Hands must be kept from the rack pinion that hangs under the carriage of a robot track. The carriage plate is 25 mm thick and has an outrigger 832 mm wide that stands out 154 mm, with its outer corners rounded to 6 mm. Its outer edge has four M6 threads, 250 mm apart and centred, 12.5 mm below the plate's top. The pinion's end screw reaches 141 mm below that top, and a flat floor plate will close the guard from beneath. An energy chain passes 30 mm outside the outrigger's edge. The guard travels at 1.5 m/s in a dusty hall and carries no load but knocks; 100 a year.

Three sides have to be closed, and the fourth faces the track. One strip of 3 mm mild steel, laser-cut and bent twice into a U, does this without a corner seam. At 100 a year it needs no tool of its own.

The inside is 834 mm wide, which leaves 1 mm at each end of the outrigger. The legs are 146 mm deep and stop 8 mm short of the main plate's edge. The height is also 146 mm: flush with the plate's top, and 5 mm below the pinion's end screw, where the floor plate is welded on.

Four 6.6 mm holes along the upper edge take M6 button screws into the outrigger. Sheet and screw heads together stand out about 6 mm, well inside the 30 mm left by the chain. The bends have an inner radius of 3.75 mm, and clear the outrigger's corners because these are rounded to 6 mm. The edges are broken by hand before painting.

CAD program (OpenSCAD, mm):

```openscad
// Drive guard. x points up, from half the guard's height; y runs along the track; z points out from the track's middle, with the outrigger's edge at z = 530.

$fn = 96;
eps = 0.01;

CLEAR = 6.6;  // M6, ISO 273
SHEET = 3;
CARRIAGE_HALF = 376;
CARRIAGE_Z = 425;
CARRIAGE_T = 25;
OUTRIGGER_X = [-520, 312];
OUTRIGGER_Y = 530;

function bend_radius(t) = 1.25 * t;

PLATE_Z = CARRIAGE_Z - CARRIAGE_T;
GUARD_H = 146;
SCREW_PITCH = 250;
SCREW_X = PLATE_Z + CARRIAGE_T / 2 - (CARRIAGE_Z - GUARD_H / 2);
SCREW_MIDDLE = (OUTRIGGER_X[0] + OUTRIGGER_X[1]) / 2;

// The area within the guard, grown by so much, with its upper corners round
module within(grow, bottom) {
    r = bend_radius(SHEET);
    y0 = OUTRIGGER_X[0] - 1;
    y1 = OUTRIGGER_X[1] + 1;
    hull() {
        for (y = [y0 + r, y1 - r])
            translate([y, OUTRIGGER_Y - r]) circle(r + grow);
        translate([y0 - grow, bottom]) square([y1 - y0 + 2 * grow, 1]);
    }
}

module folded() {
    rotate([90, 0, 90])
        linear_extrude(GUARD_H, center = true)
            difference() {
                within(SHEET, CARRIAGE_HALF + 8);
                within(0, CARRIAGE_HALF + 8 - 1);
            }
}

// the guard is bent about upright lines
difference() {
    folded();
    for (i = [0:3])
        translate([SCREW_X, SCREW_MIDDLE + SCREW_PITCH * (i - 1.5), OUTRIGGER_Y - eps])
            cylinder(d = CLEAR, h = SHEET + 2 * eps);
}
```
